Two thin motor leads, with plugs of up to 16 by 7 mm already on them, come out of the hollow axle of a robot's wrist, which swings ±115° at up to 270°/s, and they should bend round something that turns with the axle instead of being twisted. The axle has a 30 mm bore at least 15 mm deep; outward from its end face stand four M4 screw heads, 7 mm wide and 4 mm high, on a 49 mm circle, the surrounding housing is a 78 mm bore for the first 11.5 mm, and a fixed cover lies at 33.8 mm. The leads, each over 3 mm thick, lie in one loose turn, which reaches 29 mm from the axis with the wrist lifted 41° and opens to over 40 mm at the lower end of the swing. They must be tied to the part, it works dry under the cover, and 600 are needed a year.

Leads rub on this part at every swing, so it is acetal: smooth, dry-running and easy to turn from bar.

A 15 mm spigot, 0.1 mm oversize, is pressed into the axle. Plastic relaxes, so the press fit isn't trusted alone. Four pockets, 4.5 mm deep, drop over the screw heads and carry the rotation. The barrel ends 33 mm up, 0.8 mm under the cover, so the spool can't climb off the heads.

The flange is 74 mm wide and 6 mm thick. It turns with 2 mm of room in the housing and keeps the loose turn out of the gap below. At the lower end of the swing the turn opens past the flange's rim, but leads over 3 mm thick can't drop into a 2 mm gap. The flange's upper rim is rounded by 1 mm, as the leads bend and rub on it. That widens the gap to 3 mm at its mouth only. Spigot and flange have a 24 mm bore whose mouths are rounded by 1 mm. The barrel is 32 mm outside and 27 mm inside, so that the upper mouth lies open on the floor of the slot. The 2.5 mm of wall has only the leads and their tie to hold. The leads leave the bore through this slot, 12 mm wide and open at the top so that they can be laid in with their plugs on. The wall ends in a full round on each side of it, and its top edges are rounded by 1 mm. Sharp edges here or on the flange's rim would cut into the insulation. A quarter turn further, two 3.4 mm holes, 8 mm apart, take the cable tie.

The model, in OpenSCAD:

```openscad
// Lead spool.

$fn = 180;
eps = 0.01;

LEAD = 0.5;  // lead-in chamfer
TRUNNION_BORE = 30;
SPOOL_SPIGOT = 15;
SPOOL_PRESS = 0.1;
SPOOL_FLANGE = [74, 6];   // diameter, top
SPOOL_BARREL = [32, 33];  // diameter, top
SPOOL_BORE = 24;
SPOOL_TIE_ANGLE = 90;
SPOOL_SLOT_ANGLE = 0;
SPOOL_TIE_Z = 13;
SPOOL_WALL = 2.5;  // the barrel's wall
SPOOL_SLOT_WIDTH = 12;
SPOOL_ROUND = 1;  // the radius of edges on which the leads rub
ROUND_STEPS = 12;  // facets in a quarter round

TRUNNION_CIRCLE = 49;
CAP_HEAD = 7;  // ISO 4762 head, M4
SINK_DEPTH = 4.5;
TIE_HOLE = 3.4;
TIE_PITCH = 8;
TIE_DEPTH = 5;

function quarter(centre, r, start) =
    [for (k = [0:ROUND_STEPS])
        let (a = start + 90 * k / ROUND_STEPS)
        centre + r * [cos(a), sin(a)]];

// Spigot and flange; the flange's upper rim and both mouths of the bore are rounded
module lead_spool() {
    spigot = (TRUNNION_BORE + SPOOL_PRESS) / 2;
    rim = SPOOL_FLANGE[0] / 2;
    top = SPOOL_FLANGE[1];
    mouth = SPOOL_BORE / 2 + SPOOL_ROUND;
    rotate_extrude()
        polygon(concat(
            [[spigot - LEAD, -SPOOL_SPIGOT],
             [spigot, -SPOOL_SPIGOT + LEAD],
             [spigot, 0],
             [rim, 0]],
            quarter([rim - SPOOL_ROUND, top - SPOOL_ROUND], SPOOL_ROUND, 0),
            quarter([mouth, top - SPOOL_ROUND], SPOOL_ROUND, 90),
            quarter([mouth, -SPOOL_SPIGOT + SPOOL_ROUND], SPOOL_ROUND, 180)
        ));
}

// Section through the barrel's wall, centred on x = 0, with a rounded top
module wall_section() {
    low = SPOOL_FLANGE[1] - eps;
    side = SPOOL_WALL / 2;
    shoulder = SPOOL_BARREL[1] - SPOOL_ROUND;
    polygon(concat(
        [[-side, low], [side, low]],
        quarter([side - SPOOL_ROUND, shoulder], SPOOL_ROUND, 0),
        quarter([-side + SPOOL_ROUND, shoulder], SPOOL_ROUND, 90)
    ));
}

// The barrel's wall, with a full round on each side of the slot
module barrel() {
    middle = (SPOOL_BARREL[0] - SPOOL_WALL) / 2;
    half = asin((SPOOL_SLOT_WIDTH + SPOOL_WALL) / 2 / middle);

    rotate([0, 0, SPOOL_SLOT_ANGLE + half])
        rotate_extrude(angle = 360 - 2 * half)
            translate([middle, 0]) wall_section();

    for (s = [-1, 1])
        rotate([0, 0, SPOOL_SLOT_ANGLE + s * half])
            translate([middle, 0, 0])
                rotate_extrude($fn = 48)
                    intersection() {
                        wall_section();
                        square([SPOOL_WALL, SPOOL_BARREL[1] + 1]);
                    }
}

// The trunnion's screw heads key the spool
module spool_sinks() {
    for (k = [0:3])
        rotate([0, 0, 45 + 90 * k])
            translate([TRUNNION_CIRCLE / 2, 0, -eps])
                cylinder(d = CAP_HEAD + 1, h = SINK_DEPTH + eps);
}

module spool_tie_holes() {
    for (s = [-1, 1])
        rotate([0, 0, SPOOL_TIE_ANGLE])
            translate([SPOOL_BARREL[0] / 2 - TIE_DEPTH, 0, SPOOL_TIE_Z + s * TIE_PITCH / 2])
                rotate([0, 90, 0])
                    cylinder(d = TIE_HOLE, h = TIE_DEPTH + 1);
}

difference() {
    union() {
        barrel();
        lead_spool();
    }
    spool_sinks();
    spool_tie_holes();
}
```
